This axle carries and drives one wheel of an indoor rover. Measured outward from the pulley's inboard face, it takes:
- a clamp coupling hub, bore 8 mm, from −12 to 0 (half of them);
- a pulley, bore 8 mm, from 0 to 19, driven by a 2 × 2 × 16 mm key;
- a spacer to 23;
- 608 bearings (bore 8 mm, inner ring 12.5 mm across) at 23–30 and 48–55, which must be located on it;
- a wheel hub, bore 8 mm, from 55 to 74, with an M4 set screw at 62;
- a washer, and an M8 lock nut from 80 to 89.2.

The wheel's middle is at 72 and takes about 100 N upward at most; turning, 23 N, with 19 N sideways 73 mm below. A belt pulls at 12.5 with 150 N. Torque reaches 2.3 N m. Eighty are needed a year.

Everything slides on from the two ends, so the axle is thickest in the middle: a 12 mm land, 18 mm long, between the bearings. They press against it on 8.004 mm journals. The land stays below the inner ring's 12.5 mm, and no circlip groove notches the axle.

The worst bending is at the bearings' middles: 100 N × 20.5 mm / 50 mm³ = 41 MPa at the outer one, and 150 N × 14 mm / 50 mm³ = 42 MPa at the inner one. A turn stays below both. Torque adds 23 MPa of shear. Stainless 303 carries that easily, turns well, and needs no plating that would change the seats.

Hub, pulley and coupling slide on at 7.98 mm. A keyway 1.2 mm deep drives the pulley, and a flat 0.5 mm deep takes the hub's set screw. Both are milled after turning. The axle is 103 mm long, and its M8 end stands 2.8 mm out of the nut, so the whole locking ring grips.

The model, in CadQuery:

```python
"""Axle. Z runs outward from the inboard end, which lies 11 mm inboard of the pulley's inboard face: seat of coupling and pulley, two journals with a land between them, hub seat, M8 thread."""

import cadquery as cq

PLATE = 3
LEAD_IN = 0.5
BODY_W = 260
WALL_Y = BODY_W / 2 - PLATE
BEARINGS = {608: (8, 12.5, 22, 7), 625: (5, 8.5, 16, 5)}  # bore, inner ring, outside, width
AXLE_D, _, _, BEARING_W = BEARINGS[608]
BEARING_SPAN = 25
PILOT_L = 13
LIP_T = 2
OUTER_BEARING_Y = WALL_Y + PILOT_L - LIP_T - BEARING_W
INNER_BEARING_Y = OUTER_BEARING_Y - BEARING_SPAN
SPACER_L = 4
AXLE_Y, AXLE_L, LAND_D = 72, 103, 12  # its thread runs right through the wheel nut's nylon ring
JOURNAL_D, JOURNAL_L = 8.004, 6.5  # k5
SLIP_D, FLAT_DEPTH, HUB_FLAT_L, THREAD_L = 7.98, 0.5, 7, 17
KEY_W = 2
KEY_L = 16
KEYWAY_DEPTH = 1.2
LAND_Z = (INNER_BEARING_Y + BEARING_W - AXLE_Y, OUTER_BEARING_Y - AXLE_Y)
HUB_T = 8
HUB_NOSE_L = 3
HUB_Y = OUTER_BEARING_Y + BEARING_W
HUB_SCREW_Z = HUB_NOSE_L + HUB_T / 2
HUB_FLAT_Z = HUB_Y + HUB_SCREW_Z - AXLE_Y
PULLEY_HUB = 6
PULLEY_FACE = 11
PULLEY_FLANGE = 1
PULLEY_L = PULLEY_HUB + PULLEY_FACE + 2 * PULLEY_FLANGE
PULLEY_Y = INNER_BEARING_Y - SPACER_L - PULLEY_L
KEY_Z = PULLEY_Y + PULLEY_L / 2 - AXLE_Y


def half_section(points):
    """A turned outline of (radius, height) points, ready to revolve about Z."""
    return cq.Workplane("XZ").polyline(points).close()


slip, seat, journal, land, c = SLIP_D / 2, AXLE_D / 2, JOURNAL_D / 2, LAND_D / 2, LEAD_IN
(inner, outer), thread = LAND_Z, AXLE_L - THREAD_L
axle = half_section([
    (0, 0), (slip - c, 0), (slip, c), (slip, inner - BEARING_W), (journal, inner - JOURNAL_L), (journal, inner), (land, inner),
    (land, outer), (journal, outer), (journal, outer + JOURNAL_L), (slip, outer + BEARING_W), (slip, thread), (seat, thread),
    (seat, AXLE_L - 2 * c), (seat - 2 * c, AXLE_L), (0, AXLE_L)]).revolve(360, (0, 0, 0), (0, 1, 0))

hub_flat = cq.Workplane("XY").box(2 * FLAT_DEPTH, AXLE_D, HUB_FLAT_L).translate((seat, 0, HUB_FLAT_Z))
keyway = (
    cq.Workplane("YZ")
    .workplane(offset=seat - KEYWAY_DEPTH)
    .center(0, KEY_Z)
    .slot2D(KEY_L, KEY_W, 90)
    .extrude(KEY_W)
)

result = axle.cut(hub_flat).cut(keyway)
```
